A robot arm stands on a pedestal made of a floor plate, a top plate and the post between them. Design the post.

- The plates' facing sides are 615.55 mm apart, and both plates are centred on the post.
- The top plate has four M12 threads on a 270 mm square. Leave at least 8 mm between the post and the edge of each thread for joining.
- The floor plate has four anchors on a 370 mm square; a 45 mm wide socket must fit over each.
- The arm puts an overturning moment of up to 3,000 N m into the post. The tilt this causes may move a point 1,444 mm from the post's axis by no more than 0.3 mm.
- Dry or splashed workshop floor; 1,000 a year.

Tilt decides this part, not strength. A 260 × 260 × 8 mm square tube in S235 has a second moment of area of about 8.1 × 10⁷ mm⁴. Under 3,000 N m it tilts by 3 × 10⁶ × 616 / (210,000 × 8.1 × 10⁷) = 0.11 mrad, which is 0.16 mm at 1,444 mm. A 150 mm tube with the same wall would move more than 0.8 mm. The stress is only about 5 MPa.

The 24 mm outside corners help the joint: they pass 11 mm clear of the M12 threads' edges, enough for a fillet weld. The sides stand 55 mm inside the anchors' centres, so the socket fits.

It is stock tube, sawn square to 615.55 mm and welded to both plates. There are no holes or other features to machine.

The part in build123d (millimetres):

```python
"""Pedestal post."""

from build123d import *

PEDESTAL_H = 650
THICK_PLATE = 19.05
POST_W, POST_WALL, POST_R = 260, 8, 24
TOP_PLATE_T = 15.4
POST_L = PEDESTAL_H - TOP_PLATE_T - THICK_PLATE

with BuildPart() as part:
    with BuildSketch():
        RectangleRounded(POST_W, POST_W, POST_R)
        RectangleRounded(POST_W - 2 * POST_WALL, POST_W - 2 * POST_WALL, POST_R - POST_WALL, mode=Mode.SUBTRACT)
    extrude(amount=POST_L)

result = part.part
```
